Closing the rear of a garden light's lamp head, this piece also joins the head to its hollow stem. The head's 316 tube has a 56 mm bore, 3 mm deep, ending in a ledge; from the outer face inward, the stem has a 9 mm neck to 5 mm, a 6.7 mm groove with a 1.5 mm O-ring to 7.2 mm and an M8 x 1 thread to 21 mm, on which a bracket, washer and nut, 6.8 mm together, must also fit. An earth tag needs an M3 x 6 screw beside a 16 mm wide bracket, the joint must keep rain out to IP65, a hand on the head bends the plate with 5.6 N m, and 8,000 a year are needed.

A thin disc with two bosses is wasteful to cut from solid, so I cast it in 316 by the lost-wax process and turn the fits. The disc is 55.9 x 3 mm. It drops onto the tube's ledge and is welded there, flush outside.

The centre boss is 16 mm across and ends 14 mm from the outer face, which gives the stem 6.5 mm of thread and leaves room for the 6.8 mm stack behind it. In front of the thread is a 9.05 mm socket, 7.5 mm deep. It steadies the neck and squeezes the O-ring by 22%, and its mouth opens to 9.7 mm at 15 degrees so that the ring enters unhurt.

The earth boss stands 16 mm off centre, clear of the bracket. Its M3 hole is 6.5 mm deep and stops 3.5 mm short of the outer face, so no water path opens.

The part in FreeCAD (millimetres):

```python
"""Back plate."""

import FreeCAD as App
import Part
from FreeCAD import Vector
from math import radians, tan

SLIP, PLAY, FIT = 0.3, 0.1, 0.05  # spare depth of the socket, play of loose fits and of close fits
LEAD_IN = 15  # degrees, where a bore takes an O-ring
NECK_D = 9
SOCKET = 5
STEM_D = 8
STEM_GROOVE_W = 2.2
PLATE_D = 56
PLATE_T = 3
BOSS_D = 16
BOSS_H = 14
CAST_FILLET = 1
SOCKET_MOUTH, SOCKET_FLOOR = 9.7, SOCKET + STEM_GROOVE_W + SLIP  # the stem screws into the boss beyond it, and a nut locks it
EARTH_Y, EARTH_BOSS_D, EARTH_BOSS_H, EARTH_THREAD = 16, 7, 10, 6.5  # boss and thread for the earth screw
M3 = 3


def rims(part, d):
    """The round edges of one diameter, from the lowest to the highest."""
    edges = [e for e in part.Edges if isinstance(e.Curve, Part.Circle) and abs(2 * e.Curve.Radius - d) < 0.001]
    return sorted(edges, key=lambda e: e.Curve.Center.z)


def lead_in(wide, narrow):
    """Length of the taper between two bores."""
    return (wide - narrow) / 2 / tan(radians(LEAD_IN))


def plate_blank(stock=0):
    """The back plate without its holes; as cast, it has stock on its outer face, rim and boss."""
    disc = Part.makeCylinder((PLATE_D - PLAY) / 2 + stock, PLATE_T + stock, Vector(0, 0, -stock))
    boss = Part.makeCylinder(BOSS_D / 2, BOSS_H + stock)
    earth_boss = Part.makeCylinder(EARTH_BOSS_D / 2, EARTH_BOSS_H, Vector(0, EARTH_Y, 0))
    blank = disc.multiFuse([boss, earth_boss]).removeSplitter()
    return blank.makeFillet(CAST_FILLET, [rims(blank, BOSS_D)[0], rims(blank, EARTH_BOSS_D)[0]])


# socket for the stem's neck and its O-ring, and the stem's thread
socket = Part.makeCylinder((NECK_D + FIT) / 2, SOCKET_FLOOR)
mouth = Part.makeCone(SOCKET_MOUTH / 2, (NECK_D + FIT) / 2, lead_in(SOCKET_MOUTH, NECK_D + FIT))
stem_bore = Part.makeCylinder(STEM_D / 2, BOSS_H)
earth_hole = Part.makeCylinder(M3 / 2, EARTH_THREAD, Vector(0, EARTH_Y, EARTH_BOSS_H - EARTH_THREAD))

plate = plate_blank().cut(socket).cut(mouth).cut(stem_bore).cut(earth_hole).removeSplitter()

result = plate
Part.show(result)
```
